On our control glove the thumb's rocker needs a mount that can be turned to suit the wearer and then locked. We build 300 a year, without moulds, for dry indoor use.

Datum is the hand plate's top under the rocker's pivot; x across, y forward, z up. The pivot lies along x at z = 19. The rocker is 4 mm thick, on a sleeve 4.5 mm long that an M2 x 14 screw and lock nut (4 mm across flats) must clamp, with 11 mm between head seat and outer face on the nut's side. Its notch needs a fixed 5 mm round stop at z = 9, under the pivot.

The mount turns about an M3 screw that comes up at (5.5, 3) and reaches 5 mm above the plate. It turns 8 degrees clockwise and 4 anticlockwise, seen from above. An M3 x 8 screw with a 7 mm washer, 0.5 mm thick, enters a thread in the plate at (-3.5, -14.5) to lock it.

The thumb's link pulls 30 N, 27 mm from the pivot; sideways it acts 24 mm from the swivel.

Sideways, the thumb makes 30 N × 24 mm = 0.7 N m about the swivel. The locking screw is 19.7 mm away. At 300 N of clamp, with two faces and friction of 0.13, it holds 1.5 N m, about twice what is needed.

I print fork and base in one piece of PA12. The base is 4 mm thick, which leaves the locking screw 3.5 mm of thread beyond its washer. Its curved slot is 3.3 mm wide and ends at the two limits of setting. A 6.5 mm radius round it keeps the washer supported throughout.

The swivel screw needs more depth than the base has, and it comes up right under the right cheek. So that cheek is 6.5 mm thick, and a 4 mm hole for a heat-set insert runs up into it, 6.5 mm deep from the underside of the base. A pocket 4.5 mm across sinks the pivot screw's head to keep the 11 mm grip.

The left cheek is 3.25 mm, with a hexagonal pocket for the nut. The stop is a bar across the 4.5 mm gap; it takes 0.8 N m / 10 mm = 80 N.

The model, in build123d:

```python
"""Swivel plate."""

from math import asin, atan2, cos, hypot, radians, sin, tau
from build123d import *

SHEET = 4
M2_CLEAR = 2.2
M3 = 3
NUT_FLATS = 4
INSERT = 4
CUT_PLAY = 0.3
LEAD_IN = 0.3
PLATE_CORNER = 2
THUMB_PIVOT_HIGH = 19
END_PLAY = 0.5
FORK_GAP = SHEET + END_PLAY
FORK_WIDE, FORK_TOP, FORK_SHOULDER, FORK_LEAD_IN = 11, 5, 2, 0.5
NUT_POCKET, NUT_PLAY = 1.6, 0.1  # the pocket alone keeps the lock nut from turning
STOP_BAR = 5
STOP_RADIUS = 10
THUMB_STOP_ANGLE = -90
SWIVEL_AT, SWIVEL_RANGE = (5.5, 3), (-8, 4)
CLAMP_AT, CLAMP_BOSS = (-3.5, -14.5), 6.5
SWIVEL_OUTLINE = [(-5.5, -14.5), (3, -14.5), (10, -9), (14, 8), (10.5, 13), (2.5, 12), (2.5, 8), (-5.5, 8)]
THUMB_FOOT, THUMB_CHEEK, HEAD_POCKET = (-9, 8), 6.5, 4.5
INSERT_HOLE_DEEP = 6.5
STANDING = (Align.CENTER, Align.CENTER, Align.MIN)


def polar(r, angle):
    return r * cos(radians(angle)), r * sin(radians(angle))


def heading(a, b):
    """Of the tangent from circle a to circle b, each (x, y, r), which keeps both on its left; a negative r lies on its right."""
    return atan2(b[1] - a[1], b[0] - a[0]) + asin((a[2] - b[2]) / hypot(b[0] - a[0], b[1] - a[1]))


def turning(r, come, go):
    return (go - come) % tau if r > 0 else -((come - go) % tau)


def wrap(circle, come, go):
    """Start, middle and end of the arc between two tangents."""
    x, y, r = circle
    return [Vector(x + r * sin(t), y - r * cos(t)) for t in (come + k * turning(r, come, go) for k in (0, 0.5, 1))]


def belt(circles):
    """Each circle with the headings in and out of a band that runs anticlockwise round them all."""
    runs = list(map(heading, circles, circles[1:] + circles[:1]))
    return list(zip(circles, runs[-1:] + runs, runs))


def belt_face(circles):
    arcs = [wrap(*bend) for bend in belt(circles)]
    edges = [Edge.make_three_point_arc(*arc) for arc in arcs] + [Edge.make_line(a[2], b[0]) for a, b in zip(arcs, arcs[1:] + arcs[:1])]
    return Face(Wire(edges))


def upright(high):
    """From a fork's foot to its pivot."""
    return Pos(0, 0, high) * Plane.YZ.location


def fork(crown, foot, floor, high, stop_angle, right):
    """About the pivot: two cheeks on a floor, a pocket for the nut in the left one, and the stop bar between them."""
    (rear, front), top, r = foot, floor - high, FORK_SHOULDER
    cheek = belt_face([*crown, (rear + r, top, r), (front - r, top, r)])
    with BuildPart() as p:
        with BuildSketch(Plane.XY.offset(-FORK_WIDE / 2)):
            add(cheek)
            with Locations((rear, -high)):
                Rectangle(front - rear, floor, align=(Align.MIN, Align.MIN))
        extrude(amount=FORK_WIDE / 2 + right)
        with Locations((0, top)):
            Box(4 * high, 2 * high, FORK_GAP, align=(Align.CENTER, Align.MIN, Align.CENTER), mode=Mode.SUBTRACT)
        chamfer(p.edges().filter_by(Plane.XY).filter_by_position(Axis.Z, -FORK_GAP / 2, FORK_GAP / 2).filter_by_position(Axis.Y, top + r / 2, high), FORK_LEAD_IN)
        with Locations(polar(STOP_RADIUS, stop_angle)):
            Cylinder(STOP_BAR / 2, FORK_GAP)
        with BuildSketch(Plane.XY.offset(-FORK_WIDE / 2)):
            RegularPolygon((NUT_FLATS + NUT_PLAY) / 2, 6, major_radius=False)
        extrude(amount=NUT_POCKET, mode=Mode.SUBTRACT)
        chamfer(p.edges(Select.LAST).group_by(Axis.Z)[0], LEAD_IN)
        Hole(M2_CLEAR / 2)
    return p.part


right = FORK_GAP / 2 + THUMB_CHEEK
cheeks = upright(THUMB_PIVOT_HIGH) * fork([(0, 0, FORK_TOP)], THUMB_FOOT, SHEET, THUMB_PIVOT_HIGH, THUMB_STOP_ANGLE, right)
low, middle, high = (Vector(SWIVEL_AT) + (Vector(CLAMP_AT) - Vector(SWIVEL_AT)).rotate(Axis.Z, -a) for a in (SWIVEL_RANGE[0], sum(SWIVEL_RANGE) / 2, SWIVEL_RANGE[1]))
with BuildPart() as p:
    with BuildSketch() as s:
        Polygon(*SWIVEL_OUTLINE, align=None)
        fillet(s.vertices(), PLATE_CORNER)
        with Locations(middle):
            Circle(CLAMP_BOSS)
        SlotArc(Edge.make_three_point_arc(low, middle, high), M3 + CUT_PLAY, mode=Mode.SUBTRACT)
    extrude(amount=SHEET)
    add(cheeks)
    with Locations(upright(THUMB_PIVOT_HIGH) * Pos(0, 0, right)):
        Hole(HEAD_POCKET / 2, right - FORK_WIDE / 2)
    with Locations(SWIVEL_AT):
        Cylinder(INSERT / 2, INSERT_HOLE_DEEP, align=STANDING, mode=Mode.SUBTRACT)

result = p.part
```
